An underwater drone is trimmed with loose steel bars, each 95 x 20 x 8 mm and 0.12 kg. This part holds them in a recess in the drone's belly.

Coordinates: x forward, y to port, z up from the body's axis.

- Hold up to ten bars, spread from side to side so that moving one changes the heel.
- Bars must not fall out in any attitude, and must change without tools once the part is off.
- The body's underside here is |y/134|^2.5 + |z/156|^2.5 = 1. A fabric skin fills its outer 1.5 mm.
- The recess runs from x = 60, up to z = -85. Its raw cast floor lies 15.5 mm inside the underside; stay 1 mm off it.
- Four milled seats, 10 mm wide, lie at x = 83 and 139, y = ±89, z = -95, each with an M4 thread. Each is open below: it runs from z = -90 down to about -109, where it leaves the casting.
- The next module's flat face is at x = 160.7.
- Sea water; 10 a year.

The part has to fill a curved gap about 14 mm deep with ten straight pockets. I print it in PA12 powder: a mould would need ten cores for ten pieces a year, and nylon neither rusts nor weighs much in water.

The shell is 12.4 mm thick and 98.6 long. Ten slots of 20.5 x 8.5 mm lie side by side at 22.5 mm along the curve. That leaves webs of 2 mm at mid-depth, down to about 1 mm at their inner edges where the curve is tight, and about 2 mm above and below. They are shut by a 3 mm wall aft and open forward, where loose powder is blown out and the bars go in. The next module stands 0.4 mm ahead and closes them, so no lid is needed.

The raw casting can't locate anything, so the shell stays 1.5 mm clear of it and bears on four pads, 9 mm wide, in the milled seats. The screw heads sit in deep counterbores at y = ±106, below the skin.

CAD program (CadQuery, mm):

```python
"""Aft ballast shell. It stands clear of the raw casting and bears on four pads. Its slots open forward, where its neighbour shuts them."""

import math
import cadquery as cq

SKIN = 1.5
BODY = [  # half widths are those that displace the vehicle's mass
    (-614, 31, -31, 31, 0, 2.0, 2.0, 0),
    (-605, 36, -39, 39, 0, 2.2, 2.2, 0),
    (-585, 40, -45, 45, 0, 2.4, 2.4, 0),
    (-545, 41, -47, 47, 0, 2.4, 2.4, 0),
    (-520, 43, -51, 50, 0, 2.3, 2.3, 0),
    (-475, 50, -62, 56, 0, 2.3, 2.2, 0),
    (-435, 62, -84, 63, -4, 2.3, 2.2, 0),
    (-375, 71, -88, 72, -4, 2.3, 2.2, 0),
    (-335, 79, -97, 79, -5, 2.3, 2.2, 0),
    (-190, 106, -126, 109, -5, 2.3, 2.2, 0),
    (-105, 120, -146, 127, -5, 2.4, 2.3, 0),
    (-50, 128, -154, 136, -4, 2.5, 2.4, 0),
    (40, 134, -156, 146, 0, 2.8, 2.5, 0),
    (180, 134, -156, 149, 0, 3.0, 2.5, 0),
    (235, 134, -154, 151, 0, 3.0, 2.5, 0),
    (284, 134, -152, 158, 0, 2.9, 2.5, 0),
    (360, 131, -143, 148, 0, 3.0, 2.5, 0),
    (440, 123, -128, 137, 0, 2.9, 2.5, 0),
    (520, 112, -118, 125, 0, 2.6, 2.5, 0),
    (565, 107, -117, 115, 2, 2.3, 2.5, 5),
    (610, 102, -116, 104, 4, 2.1, 2.5, 18),
    (640, 97, -108, 95, 6, 2.0, 2.3, 23),
    (662, 90, -77, 87, 8, 2.0, 2.0, 22),
    (685, 81, -53, 78, 11, 2.0, 1.9, 18),
    (725, 58, -26, 61, 16, 2.0, 1.9, 10),
    (760, 31, -3, 44, 21, 2.0, 2.0, 2),
    (774, 16, 9, 35, 22, 2.0, 2.0, 0),
    (780, 4, 18, 26, 22, 2.0, 2.0, 0),
]
RECESS_AFT, RECESS_FORE, RECESS_TOP, RECESS_DEPTH = 60, 360, -85, 14
BALLAST_GAP, BALLAST_PLAY = 1.5, 0.1  # to the raw casting, and to the milled seats that the modules bear on
BALLAST_L = (RECESS_FORE - RECESS_AFT - 2 * BALLAST_GAP) / 3
BALLAST_X = [RECESS_AFT + BALLAST_GAP + BALLAST_L * (k + 0.5) for k in range(3)]
BALLAST_SCREW_X, BALLAST_SCREW_Z, BALLAST_SEAT_Y, BALLAST_TAP_Y = 28, -95, 106, 89
BALLAST_SLOT_W = 10
BAR_L, BAR_W, BAR_T, BAR_PITCH, BAR_SLOTS = 95, 20, 8, 22.5, 10


def between(rows, x):
    """The row at x, on curves that pass through the given rows and never overshoot them."""
    k = min(max(sum(r[0] <= x for r in rows) - 1, 0), len(rows) - 2)

    def rate(i):
        return [(b - a) / (rows[i + 1][0] - rows[i][0]) for a, b in zip(rows[i], rows[i + 1])]

    def slope(i):
        return [2 * p * q / (p + q) if p * q > 0 else 0 for p, q in zip(rate(max(i - 1, 0)), rate(min(i, len(rows) - 2)))]

    h = rows[k + 1][0] - rows[k][0]
    t = (x - rows[k][0]) / h
    return [(1 + 2 * t) * (1 - t) ** 2 * a + t * (1 - t) ** 2 * h * p + t * t * (3 - 2 * t) * b + t * t * (t - 1) * h * q
            for a, b, p, q in zip(rows[k], rows[k + 1], slope(k), slope(k + 1))][1:]


def on_skin(x, turn):
    """A point of the port side; turn runs from -pi/2 at the keel to pi/2 on the back."""
    half, keel, back, mid, above, below, chine = between(BODY, x)
    c, s = math.cos(turn), math.sin(turn)
    n, high = (above, back - mid) if s > 0 else (below, mid - keel)
    r = (abs(c) ** n + abs(s) ** n) ** (-1 / n)
    return cq.Vector(x, (half - chine) * r * c + chine * c / (1 + (s / 0.3) ** 2), mid + high * r * s)


def under_skin(x, turn, depth):
    along = (on_skin(x, turn + 0.02) - on_skin(x, turn - 0.02)).normalized()
    out = cq.Vector(0, along.z, -along.y)
    slope = (on_skin(x + 0.5, turn) - on_skin(x - 0.5, turn)).dot(out)
    return on_skin(x, turn) - out * (depth * math.hypot(1, slope))


def flank(x, depth, side):
    """Half a section, from the keel to the back, so deep under the skin's outside."""
    turns = [math.pi / 4 * (u + u ** 3) for u in (k / 10 for k in range(-10, 11))]
    points = [cq.Vector(x, side * p.y, p.z) for p in (under_skin(x, t, depth) for t in turns)]
    ways = [
        cq.Vector(0, 1.1 * side * (points[1] - points[0]).Length, 0),
        cq.Vector(0, -1.1 * side * (points[-1] - points[-2]).Length, 0),
    ]
    return cq.Edge.makeSpline(points, tangents=ways, parameters=list(range(len(points))), scale=False)


def stations(aft, fore, step=12):
    count = max(round((fore - aft) / step), 2)
    return [aft + (fore - aft) * k / count for k in range(count + 1)]


def crowded(xs):
    """More stations toward both ends, where a loft would otherwise swell."""
    more = [(0, 1, 0.2), (0, 1, 0.55), (1, 2, 0.5), (-2, -3, 0.5), (-1, -2, 0.55), (-1, -2, 0.2)] * (len(xs) > 4)
    return sorted(xs + [xs[i] + (xs[j] - xs[i]) * part for i, j, part in more if abs(xs[j] - xs[i]) > 6])


def envelope(xs, depth=0):
    """The body between the first and the last station, so deep under the skin's outside."""
    return cq.Solid.makeLoft([cq.Wire.assembleEdges([flank(x, depth, 1), flank(x, depth, -1)]) for x in crowded(xs)])


def layer(xs, side, outer=0, inner=SKIN):
    """One side's layer between two depths."""
    def rim(x):
        a, b = flank(x, outer, side), flank(x, inner, side)
        return cq.Wire.assembleEdges([
            a,
            cq.Edge.makeLine(a.endPoint(), b.endPoint()),
            b,
            cq.Edge.makeLine(a.startPoint(), b.startPoint()),
        ])
    return cq.Solid.makeLoft([rim(x) for x in crowded(xs)])


def side_view(y):
    """A plane seen from starboard: its x and y are the body's x and z."""
    return cq.Workplane("XZ", origin=(0, y, 0))


BALLAST_OUT, BALLAST_IN, BALLAST_HALF = SKIN + 0.1, SKIN + RECESS_DEPTH - BALLAST_GAP, BALLAST_L / 2 - 0.2


def bar_place(k, n):
    """The middle of a module's slot n, counted from starboard."""
    middle, girth = BALLAST_X[k] + BALLAST_HALF - 0.4 - BAR_L / 2, (n - (BAR_SLOTS - 1) / 2) * BAR_PITCH
    lines = [flank(middle + s * BAR_L / 3, (BALLAST_OUT + BALLAST_IN) / 2 + 0.3, math.copysign(1, girth)) for s in (-1, 1)]
    a, b = (line.positionAt(abs(girth) / line.Length()) for line in lines)
    across = lines[0].tangentAt(abs(girth) / lines[0].Length())
    return cq.Plane(origin=(a + b) * 0.5, xDir=b - a, normal=(b - a).cross(across))


k = 0

xs = stations(BALLAST_X[k] - BALLAST_HALF, BALLAST_X[k] + BALLAST_HALF, 20)
screws_x = [BALLAST_X[k] + s * BALLAST_SCREW_X for s in (-1, 1)]

shell = (
    cq.Workplane(obj=layer(xs, -1, BALLAST_OUT, BALLAST_IN))
    .union(cq.Workplane(obj=layer(xs, 1, BALLAST_OUT, BALLAST_IN)))
    .cut(
        cq.Workplane("XY", origin=(0, 0, RECESS_TOP - BALLAST_GAP))
        .box(400, 400, 300, centered=(True, True, False))
    )
)

# Pads, upright from each ballast screw down, with round ends
core = cq.Workplane(obj=envelope(xs, BALLAST_IN - 1))
for side in (-1, 1):
    pads = (
        side_view(side * (BALLAST_TAP_Y + BALLAST_PLAY))
        .pushPoints([(x, BALLAST_SCREW_Z - 6 / 2) for x in screws_x])
        .slot2D(6 + BALLAST_SLOT_W - 1, BALLAST_SLOT_W - 1, 90)
        .extrude(-side * 30)
    )
    shell = shell.union(pads.intersect(core))

# Slots for the bars
for n in range(BAR_SLOTS):
    shell = shell.cut(
        cq.Workplane(bar_place(k, n)).center(1, 0).box(BAR_L + 2.4, BAR_W + 0.5, BAR_T + 0.5)
    )

# Stepped screw holes
seat = BALLAST_SEAT_Y - BALLAST_TAP_Y
screws = [(x, BALLAST_SCREW_Z) for x in screws_x]
for side in (-1, 1):
    shell = shell.cut(
        side_view(side * (BALLAST_TAP_Y - 2)).pushPoints(screws).circle(2.5).extrude(-side * (seat + 2))
    ).cut(
        side_view(side * BALLAST_SEAT_Y).pushPoints(screws).circle(4.4).extrude(-side * (40 - seat))
    )

result = shell
```
